Housing over the brush roller of a floor robot. It carries roller and drive, and has to rise over sills. Datum: floor under the wheel axle; x left, y rear, z up.
- The roller is 41.4 mm over its soft blades and 165 mm long, centred at y −10, z 20. Its free end turns in a 14 mm square cap at x −85 to −89.
- The drive's flat plate bolts on at x 85, with holes at y −19 and −3, z 46.5. It can twist with 0.28 N m.
- Dirt leaves upward through 42 × 16 mm, x ±21, y −11 to 5, into a stretched rubber boot.
- Three fixed 5.6 mm posts guide it: (80.5, 20) and (−97.5, −10) with shoulders at z 22, and (36, −46) at z 36.2. It rises 4.4 mm.
- A clip-on guard closes it below. Its four clips, two on each long side, are 8.4 mm wide, at x ±55, with their barbs at z 20. Its nose runs along the front and reaches up to z 10.6.
- It passes a floor opening from y −37.1 to 14.1.
- 60,000 a year, in dust and damp.

Everything that must stay in line with the roller hangs on this piece, so it is one stiff ABS moulding: an arch with 2 mm walls and its roof at z 43.5. Beside the roller it leaves about 0.8 mm to the blades, so little air slips past them.

Three ears reach out to the posts. Each has a sleeve, 5 mm long, which slides on the 5.6 mm post. Its bore is a slot along y, so that the hood also rises when only one side is lifted. The front sleeve sits 14.2 mm above the other two, and 58 mm from the line between them: when the front alone rises 4.4 mm, the hood tips 4.4° and shifts that sleeve by about 1.25 mm, and its top by 1.6 mm. A round 6 mm bore has only 0.4 mm of play, and would bind. The front slot is 7.2 mm wide and 10 mm long, which gives 2.2 mm each way along y. It is still narrow enough for a 9 mm washer on the post to be the upper stop.

The other two slots are 6 mm wide and 7.2 mm long. Their width leaves 0.9 mm of the posts' 7.8 mm shoulders under each side, and keeps the drive's case off the opening's left end, 0.4 mm away. Their length is for the guard. Tipping swings it in the floor opening, 0.8 mm forward when the front rises and 1.2 mm back when the rear does, and it has only 0.6 mm each way. The chassis's designer is asked to move the opening's rear edge from y 14.1 to 14.4, and to bevel it 0.5 mm underneath, so that the guard's rim doesn't catch there. The hood then shifts by the 0.2 to 0.3 mm that the guard still lacks. With the 0.4 mm that a tipped sleeve leans over its length, that takes 0.7 of the 0.8 mm that these slots give each way. With the edge left at 14.1 it would take 1 mm, and the hood would still bind when the rear rises fully. The posts form a wide triangle, so the hood rests without rocking.

The drive's end has two screw bosses 8 mm long, because the plate's twist arrives there. The free end has a pocket 14.6 mm wide, open downward, so the roller tips out for cleaning.

A collar round the outlet rises to z 46 and holds the boot. Four windows, 9 mm wide, take the guard's clips. Slides form them from the sides.

CAD program (CadQuery, mm):

```python
"""Roller hood. It carries roller, guard and drive, and floats on three posts of the chassis."""

import math
import cadquery as cq

WALL = 2.2
DRAFT, DEEP = 1, 0.6  # degrees; DEEP on tall walls
SMALL = (4.8, 1.7, 2.5)
CURB_Z = 22
ROLLER_Y = -10
HOOD_X, HOOD_HALF, HOOD_Z = 85, 23.5, 43.5
HOOD_SLEEVE = 5
GUARD_NOSE_Z = 10.6
HOOD_POSTS = [(80.5, 20, CURB_Z), (-97.5, -10, CURB_Z), (36, -46, 36.2)]  # x, y and the level that the hood rests on
HOOD_SLOTS = [(6, 7.2), (6, 7.2), (7.2, 10)]  # the sleeves' bores in x and y: long in y, so that the hood can tip
PLATE_SCREWS = [(-9, 26.5), (7, 26.5)]
THROAT = (-21, 21, -11, 5)  # from the roller up into the bin
CLIP_X = 55

y = ROLLER_Y


def block(x0, x1, y0, y1, start, end, draft=DRAFT, r=0):
    """A block with corners of radius r that narrows from the level start to the level end."""
    sketch = cq.Sketch().rect(x1 - x0, y1 - y0)
    if r:
        sketch = sketch.vertices().fillet(r)
    return (
        cq.Workplane("XY", origin=((x0 + x1) / 2, (y0 + y1) / 2, start))
        .placeSketch(sketch)
        .extrude(end - start, taper=draft)
    )


def slot(x, y0, y1, r, start, end, draft=DRAFT):
    """A slot along y, with the centres of its ends at y0 and y1."""
    return (
        cq.Workplane("XY", origin=(x, (y0 + y1) / 2, start))
        .slot2D(y1 - y0 + 2 * r, 2 * r, 90)
        .extrude(end - start, taper=draft)
    )


def throat(wall, start, end):
    x0, x1, y0, y1 = THROAT
    return block(x0 - wall, x1 + wall, y0 - wall, y1 + wall, start, end, r=4 + wall)


def arch(inset, end):
    """The hood's section, moved inward by inset, from the closed end to x = end."""
    profile = (
        cq.Workplane("YZ", origin=(-HOOD_X - 0.5, 0, 0))
        .polyline([
            (y - HOOD_HALF - 0.2, 0),
            (y + HOOD_HALF + 0.2, 0),
            (y + HOOD_HALF - 0.3, HOOD_Z),
            (y - HOOD_HALF + 0.3, HOOD_Z),
        ])
        .close()
    )
    if inset:
        profile = profile.offset2D(-inset)
    body = profile.extrude(end + HOOD_X + 0.5)
    body = body.edges("|X").edges(">Z").edges(">Y").fillet(12 - inset)
    return body.edges("|X").edges(">Z").edges("<Y").fillet(14 - inset)


plan = (-HOOD_X - 0.5, HOOD_X + 5, y - HOOD_HALF + 0.07, y + HOOD_HALF - 0.07)
hood = arch(0, HOOD_X).intersect(
    block(*plan, CURB_Z, 8, DEEP).union(block(*plan, CURB_Z, 50, 0.7))
)

cap = (-91, -84, y - 10, y + 10)
for z in (8, 29.5):
    hood = hood.union(block(*cap, CURB_Z, z, DEEP, r=1))

# x, y and y of the slots' end centres, and their radius
slots = [
    (a, b - (long - wide) / 2, b + (long - wide) / 2, wide / 2)
    for (a, b, _), (wide, long) in zip(HOOD_POSTS, HOOD_SLOTS)
]
left, right, front = slots
ears = [
    slot(left[0], 11, left[2], left[3] + 1.4, CURB_Z, CURB_Z + WALL),
    cq.Workplane("XY", origin=(0, 0, CURB_Z))
    .polyline([(right[0], right[1]), (-87, y), (right[0], right[2])])
    .close()
    .offset2D(right[3] + 1.4)
    .extrude(WALL, taper=DRAFT),
    slot(front[0], front[1], -27, front[3] + 1.4, HOOD_POSTS[2][2], HOOD_POSTS[2][2] + WALL),
]
for (_, _, z), ear, (a, y0, y1, r) in zip(HOOD_POSTS, ears, slots):
    hood = hood.union(ear).union(slot(a, y0, y1, r + 1.3, z + 1, z + HOOD_SLEEVE))

# bosses for the plate's screws
for a, b in PLATE_SCREWS:
    low, high = HOOD_Z - 2, 20 + b
    lean = math.asin((2.9 - 2.6) / (high - low))
    c, s = math.cos(lean), math.sin(lean)
    boss = (
        cq.Workplane("YZ", origin=(HOOD_X - 8, y + a, 0))
        .moveTo(2.9 * c, low + 2.9 * s)
        .lineTo(2.6 * c, high + 2.6 * s)
        .threePointArc((0, high + 2.6), (-2.6 * c, high + 2.6 * s))
        .lineTo(-2.9 * c, low + 2.9 * s)
        .threePointArc((0, low - 2.9), (2.9 * c, low + 2.9 * s))
        .close()
        .extrude(8)
    )
    hood = hood.union(boss)

hood = hood.union(throat(3.4, HOOD_Z - 5, HOOD_Z))
hood = hood.union(throat(1.8, HOOD_Z - 3, HOOD_Z + 2.5))

inside = arch(2, HOOD_X + 1).intersect(block(-HOOD_X + 1.4, HOOD_X + 5, -50, 30, 7, 50, DEEP))
hood = hood.cut(inside)
hood = hood.cut(block(-89.2, -80, y - 7.3, y + 7.3, 8, 27.2, DEEP))
hood = hood.cut(throat(0, HOOD_Z + 2.5, 30))
for (_, _, z), ends in zip(HOOD_POSTS, slots):
    hood = hood.cut(slot(*ends, z, z + HOOD_SLEEVE, DEEP))

hood = hood.cut(block(-HOOD_X - 1, HOOD_X + 1, y - 30, y - 21, 0, GUARD_NOSE_Z, 0))  # for the guard's nose
hood = hood.cut(
    cq.Workplane("YZ", origin=(HOOD_X, 0, 0))
    .pushPoints([(y + a, 20 + b) for a, b in PLATE_SCREWS])
    .circle(SMALL[1] / 2)
    .extrude(-6.5)
)
for x in (-CLIP_X, CLIP_X):
    hood = hood.cut(block(x - 4.5, x + 4.5, y - 30, y + 30, 19, 23, 0))  # windows for the guard's clips

result = hood
```
